It holds two 65 g pumps, a 95 g battery and an air manifold in the bowl of a tabletop unit. In mm, x across and y along from the bowl's centre, z up from its support ribs: the pumps' foam sleeves press to a radius of 14.4 about axes at x ±41, z 19, from y -52 to -28. The battery is 36.6 x 68 x 19, centred at y -28. A clamp plate lies at z 34.5, with 2.9 screws at (±22.5, -40 and -14). The bowl takes 2.9 screws at (±10, -69) and (±16, 47); under the last two heads lie the manifold's 3 mm feet. Case posts, 10 across, rise at (±26, -63) and (±40, 55); silencers, 8 across, pass at (±41, 18). Warm valve coils hang over y 20. Room: an oval of 136 x 180, ending at y 53. Yearly need: 20,000.

Everything stands on one plate, so ABS is moulded 2 mm thick with all ribs and posts on its upper side. Two 1.4 mm saddles under each pump are hollowed to 14.4 mm radius and squeeze the foam evenly.

The battery needs no box. Two stops 68.6 mm apart hold its ends, and the four clamp posts pass its sides with about 0.8 mm to spare. These posts are 32.5 mm high and 6.2 mm across at the top. Solid, they would sink and cool slowly, so they are cored 24 mm from below; a 9 mm pilot hole comes down from above, and 1.5 mm stays closed between the two.

At y -69 the screws pass through bosses 3 mm high, as thick as the manifold's feet at the other end, so one screw length does for all four. Notches of 6 mm radius clear the case posts, 10 mm holes pass the silencers, and three 16 x 6 mm slots let air up to the coils.

The model, in CadQuery:

```python
"""Chassis. Here z counts from the tabletop, 21 below the top of the bowl's support ribs."""

import math
import cadquery as cq

PORT_Z = 40
DRAFT = 0.6
POSTS = [(-26, -63, 80), (26, -63, 80), (-40, 55, 58), (40, 55, 58)]  # x, y, height of the joint
POST_D = 9
BIG, SMALL = 2.9, 2.2  # tapping screws
PILOT = {BIG: 2.3, SMALL: 1.75}
CLEAR = {BIG: 3.3, SMALL: 2.6}
CHASSIS_Z, PLATE_T, CHASSIS_A, CHASSIS_B, CHASSIS_END = 21, 2, 62, 82, 52
CHASSIS_TOP = CHASSIS_Z + PLATE_T
CHASSIS_SCREWS, FOOT_SCREWS, FOOT_T = [(-10, -69), (10, -69)], [(-16, 47), (16, 47)], 3
PUMP_X = 41
MOTOR_D = 24.4
BREATHER_Y = 18
SILENCER_D = 8
SLEEVE_T, SLEEVE_L, SLEEVE_Y, SLEEVE_SQUEEZE, SADDLES = 3, 24, -52, 0.8, (-45, -33)
CRADLE_R = MOTOR_D / 2 + SLEEVE_T - SLEEVE_SQUEEZE
BATTERY = (36.6, 68, 19)
BATTERY_Y = -28
CLAMP_Z, CLAMP_POSTS, RIB = 55.5, [(x, y) for x in (-22.5, 22.5) for y in (-40, -14)], 1.4


def lean(height, angle=DRAFT):
    return abs(height) * math.tan(math.radians(angle))


def peg(d, height, draft=DRAFT):
    """A round boss or core pin, d across at its tip, from z = 0 up or down."""
    direction = cq.Vector(0, 0, 1 if height > 0 else -1)
    cone = cq.Solid.makeCone(d / 2 + lean(height, draft), d / 2, abs(height), cq.Vector(0, 0, 0), direction)
    return cq.Workplane(obj=cone)


def block(length, width, height, draft=DRAFT):
    """A rib, pad or pocket, length by width at its tip, from z = 0 up or down."""
    grow = lean(height, draft)
    return (
        cq.Workplane("XY")
        .rect(length + 2 * grow, width + 2 * grow)
        .workplane(offset=height)
        .rect(length, width)
        .loft(ruled=True)
    )


def pump_rooms():
    return (
        cq.Workplane("XZ", origin=(0, SLEEVE_Y, PORT_Z))
        .pushPoints([(-PUMP_X, 0), (PUMP_X, 0)])
        .circle(CRADLE_R)
        .extrude(-SLEEVE_L)
    )


def make_chassis():
    post = CLAMP_Z - CHASSIS_TOP
    chassis = (
        cq.Workplane("XY", origin=(0, 0, CHASSIS_Z))
        .ellipse(CHASSIS_A, CHASSIS_B)
        .extrude(PLATE_T)
        .moveTo(0, CHASSIS_END + CHASSIS_B / 2)
        .rect(2 * CHASSIS_A, CHASSIS_B)
        .extrude(PLATE_T, combine="cut")
        .pushPoints([(x, y) for x, y, _ in POSTS])
        .circle(POST_D / 2 + 1.5)
        .extrude(PLATE_T, combine="cut")
        .pushPoints([(x * 1.15, y * 1.08) for x, y, _ in POSTS[:2]])
        .circle(POST_D / 2 + 2)
        .extrude(PLATE_T, combine="cut")
        .pushPoints([(x, 20) for x in (-22, 0, 22)])  # vents under the valves' coils
        .slot2D(16, 6)
        .extrude(PLATE_T, combine="cut")
        .pushPoints([(-PUMP_X, BREATHER_Y), (PUMP_X, BREATHER_Y)])
        .circle(SILENCER_D / 2 + 1)
        .extrude(PLATE_T, combine="cut")
    )
    for side in (-1, 1):
        for y in SADDLES:
            chassis = chassis.union(block(21, RIB, 11).translate((side * (PUMP_X - 2.5), y, CHASSIS_TOP)))
    chassis = chassis.cut(pump_rooms())
    for side in (-1, 1):
        y = BATTERY_Y + side * (BATTERY[1] + RIB + 0.6) / 2
        chassis = chassis.union(block(12, RIB, 6).translate((0, y, CHASSIS_TOP)))
    for x, y in CLAMP_POSTS:
        chassis = (
            chassis.union(peg(2 * BIG + 0.4, post).translate((x, y, CHASSIS_TOP)))
            .cut(peg(PILOT[BIG] - 0.1, -9).translate((x, y, CLAMP_Z)))
            .cut(peg(3.4, post - 8.5).translate((x, y, CHASSIS_Z)))
        )
    for x, y in CHASSIS_SCREWS:
        chassis = chassis.union(peg(2 * BIG + 0.4, FOOT_T).translate((x, y, CHASSIS_TOP)))
    for x, y in CHASSIS_SCREWS + FOOT_SCREWS:
        chassis = chassis.cut(peg(CLEAR[BIG], -PLATE_T - FOOT_T).translate((x, y, CHASSIS_TOP + FOOT_T)))
    return chassis


result = make_chassis()
```
